Three planet gears in a reducer's first stage are free to drift rearward off their pins. Something must stop them and their needle cages. Stations run rearward from the ring gear's rear face.

- Planets: hardened steel, 16 mm across, centres on a 10.5 mm radius, ending at −0.45. Their needle cages are 5 mm inside and 8 mm outside.
- Behind the ring gear, the case's bore is 37.5 mm. The ring's teeth reach in to a 35.1 mm circle.
- The motor adapter's flat end lies at 1.2, with a 19 mm hole in it.
- A pinion with a 7 mm tip turns through the middle at 6,000 rpm.

The planets orbit at up to 857 rpm and touch only lightly, in grease. The part must not wear them, and must drop in without fastening. 300 are built a year.

A flat washer does the job, trapped between the ring gear's end and the adapter. At 1 mm thick it has 0.2 mm of play, so it is never clamped out of flat.

The outside is 37 mm: it drops into the 37.5 mm bore and rests against the ends of the ring's teeth. The 10 mm hole clears the pinion by 1.5 mm all round. The face between reaches from 5 to 18.5 mm radius, which covers the needle cages, at 6.5 to 14.5 mm, and most of each planet.

Phosphor bronze runs well against hardened steel in grease and wears before the planets do. The plate is cut by laser from sheet and tumbled, so no burr scrapes the gears.

CAD program (CadQuery, mm):

```python
"""Thrust plate."""

import cadquery as cq

THRUST_PLATE = (10, 37, 1)


def ring(bore, outside, width):
    return cq.Workplane("XY").circle(outside / 2).circle(bore / 2).extrude(width)


result = ring(*THRUST_PLATE)
```
